Front body of a cuff that slides on the front bar of a prosthetic socket. Datum: middle of its outer face; x sideways, z up, depth toward the limb.

- Bar: 20 mm wide, outer face 4.7 mm deep; the cuff slides along it.
- Push button: 15.5 × 29.5 mm, corners R5.2. Its back is 1 mm deep at rest and moves in by 2.6 mm. A 6.6 mm boss in its middle leads a lock pin to the bar.
- Four springs, 4.5 mm across, push the button out from x ±3.2, z ±8.5: 18 N in all when pressed.
- A keeper plate closes the back, on M3 screws at x ±13.7, z ±14, from 8.7 mm deep, tilted by 10°.
- Hinges, 6.4 mm across and 40 mm long, at x ±19.8, 11.6 mm deep: each has two eyes of the keeper, with the wing's eye between them.
- Sponge band, 5 mm thick, glued to each side; it fills the gap to the wing.
- Load: 300 N down the limb, passed to the keeper, which holds the pin.
- 40 a year; sweat.

Button, bar and hinges all want the same few millimetres, so the depths decide this piece. The button's pocket has to end 3.6 mm deep, and the bar begins at 4.7. I give the bar 0.2 mm of play, which leaves a floor of 0.9 mm under the springs. That is thin, but the bar lies right behind it and props it.

The channel is 20.4 mm wide. Outside it the flanks take heat-set inserts for the keeper's four screws, with about 1.5 mm of wall toward the channel. The 300 N go through those screws to the keeper.

The body is 38 mm wide, 58 mm high and 14.3 mm deep at its rear corners, with a slightly bowed face. Its sides lean in by 10°, so that the hinged wings start out already turned toward the thigh. Hollows between the screws leave a skin of 1.7 to 1.9 mm at the face, and at least 1.3 mm of wall toward the channel. Channel, pockets and tilted holes come out of the powder in one go, in PA12.

The model, in build123d:

```python
"""Middle centre. The origin is the middle of its outer face; y points outward, so depths are negative. The stay is the bar."""

import math
from types import SimpleNamespace as Sizes
from build123d import *

EDGE_R = 1
STAY_W = 20
STAY_PLAY = 0.2
FRONT_STAY_Y = 27
FRONT_STAY_T = 10
FRONT_STAY_BEVEL = 3
FRONT_BEND_Z = 81
FRONT_BENDS = (5.5, 8.2)
THICK = 13
STAY_DEPTH = 4.7
GAP_ANGLE = 10
MIDDLE = Sizes(along=61.5, high=29, half=19, sag=1.5, band=5, seam=(58, -22.5), droop=3, angle=43, skew=3.5,
               inner=19.5, outer=18.5, highs=(34.5, 45), corner=13, knob=9, pad=(6.5, 8), boss=(19, 31, 5.5, 1.3), groove=(4, 9, 1.5, 7),
               screws=[(x, s * y) for x, y in ((-14, 30), (9, 35.5)) for s in (1, -1)], heights=(-20, 20),
               wound=[(1, 20), (1, -20)], anchors=[], stay=FRONT_STAY_T, sunk=2, back=18, pin=0, tenon=(20, -2),
               springs=[(3.2, 8.5), (3.2, -8.5)], keeper_screw=10, hollow=4.2, rib=3.2)
HINGE_DEPTH = 9.8
HINGE_R = 3.2
HINGE_L = 40
HINGE_PLAY = 0.3
KEEPER_DEPTH = 8
KEEPER_SCREW = (4, 14)
CENTRE_HOLLOW_L = 19
BUTTON_W = 15.5
BUTTON_L = 29.5
BUTTON_R = 5.2
BUTTON_BACK = -1
BUTTON_TRAVEL = 2.6
BUTTON_BOSS = (6.6, 1)
WALL = 2
M3_INSERT_D = 4
M3_ROOM = 0.5
PLAY = 0.2
CUT = Mode.SUBTRACT
STANDING = (Align.CENTER, Align.CENTER, Align.MIN)
FAR = 300
LEFT, RIGHT = -1, 1
OUTWARD = Plane((0, 0, 0), (-1, 0, 0), (0, 1, 0)).location  # lays a sketch's z along the body's y, and its y along the body's z
OVER = Rot(180, 0, 0)


def sin(degrees):
    return math.sin(math.radians(degrees))


def cos(degrees):
    return math.cos(math.radians(degrees))


def oblong(width, length, radius, plane=Plane.XY):
    with BuildSketch(plane) as sketch:
        RectangleRounded(width, length, radius)
    return sketch.sketch


def block(xs, ys, zs, mode=Mode.ADD):
    with Locations((sum(xs) / 2, sum(ys) / 2, sum(zs) / 2)):
        Box(abs(xs[1] - xs[0]), abs(ys[1] - ys[0]), abs(zs[1] - zs[0]), mode=mode)


def rod(diameter, low, high, mode=Mode.ADD):
    with Locations((0, 0, low)):
        Cylinder(diameter / 2, high - low, align=STANDING, mode=mode)


def insert_hole(depth):
    """For a heat-set insert and its screw, which reach this deep."""
    rod(M3_INSERT_D, -depth - M3_ROOM, 0, CUT)


FIRST_BEND = Pos(0, FRONT_STAY_Y, FRONT_BEND_Z) * Rot(-FRONT_BENDS[0], 0, 0)  # on the stay's outer face
MIDDLE.on_stay = FIRST_BEND * Pos(0, 0, MIDDLE.along)


def hinge_place(cuff, side):
    """The middle of a flex band at the cuff's face: x across the gap toward the wing, z outward."""
    across, out = Vector(side * cos(GAP_ANGLE), -sin(GAP_ANGLE)), Vector(side * sin(GAP_ANGLE), cos(GAP_ANGLE))
    return Plane(Vector(side * cuff.half, -cuff.sag) + across * cuff.band / 2, across, out).location


def spot(place, x=0, y=0, z=0):
    return (place * Pos(x, y, z)).position


def keeper_holes(cuff):
    return [(-cuff.band / 2 - KEEPER_SCREW[0], y) for y in (-KEEPER_SCREW[1], KEEPER_SCREW[1])]


def keeper_inserts(cuff):
    return [Pos(x, y, -KEEPER_DEPTH) * OVER for x, y in keeper_holes(cuff)]


HINGE_AXIS = Pos(0, 0, -HINGE_DEPTH) * Rot(-90, 0, 0)  # z runs along the pin


def cut_hinge_room():
    with Locations(HINGE_AXIS):
        rod(2 * (HINGE_R + HINGE_PLAY), -HINGE_L / 2 - HINGE_PLAY, HINGE_L / 2 + HINGE_PLAY, CUT)


def keeper_room(cuff, play, mode):
    """The strip behind the stay, with a flange toward each hinge."""
    reach = cuff.band / 2 + cuff.half - STAY_W / 2
    with BuildPart() as room:
        block((-STAY_W / 2 - play, STAY_W / 2 + play), (-2 * THICK, FRONT_STAY_BEVEL - STAY_DEPTH - cuff.stay), (-FAR, FAR))
        with Locations(*[hinge_place(cuff, side) for side in (LEFT, RIGHT)]):
            block((0, -reach), (-HINGE_L / 2 - play, HINGE_L / 2 + play), (-2 * THICK, -KEEPER_DEPTH))
    add(room.part, mode=mode)


def centre_back(cuff):
    """The corner of the centre's face toward the limb."""
    return spot(hinge_place(cuff, RIGHT), -cuff.band / 2, 0, -THICK)


BUTTON_FLOOR = BUTTON_BACK - BUTTON_TRAVEL


def centre_section(cuff):
    back = centre_back(cuff)
    with BuildSketch() as section:
        with BuildLine():
            face = ThreePointArc((-cuff.half, -cuff.sag), (0, 0), (cuff.half, -cuff.sag))
            rear = ThreePointArc((-back.X, back.Y), (0, -THICK), (back.X, back.Y))
            Line(face @ 0, rear @ 0)
            Line(face @ 1, rear @ 1)
        make_face()
    return section.sketch


cuff = MIDDLE

with BuildPart() as centre:
    extrude(centre_section(cuff), cuff.high, both=True)
    fillet(centre.edges().filter_by(GeomType.CIRCLE).sort_by(Axis.Y)[-2:], 1.5 * EDGE_R)
    block((-STAY_W / 2 - STAY_PLAY, STAY_W / 2 + STAY_PLAY), (-2 * THICK, STAY_PLAY - STAY_DEPTH), (-FAR, FAR), CUT)
    keeper_room(cuff, PLAY, CUT)
    extrude(Pos(0, BUTTON_FLOOR) * OUTWARD * oblong(BUTTON_W + 0.5, BUTTON_L + 0.5, BUTTON_R + 0.25), THICK, mode=CUT)
    with Locations(OUTWARD * Pos(0, cuff.pin)):
        rod(BUTTON_BOSS[0] + 0.4, -THICK, 0, CUT)
    with Locations(*[hinge_place(cuff, side) for side in (LEFT, RIGHT)]):
        cut_hinge_room()
        with Locations((-cuff.band / 2 - WALL - cuff.hollow / 2, 0, -WALL)):
            Box(cuff.hollow, CENTRE_HOLLOW_L, THICK, align=(Align.CENTER, Align.CENTER, Align.MAX), mode=CUT)
        with Locations(*keeper_inserts(cuff)):
            insert_hole(4)

result = centre.part
```
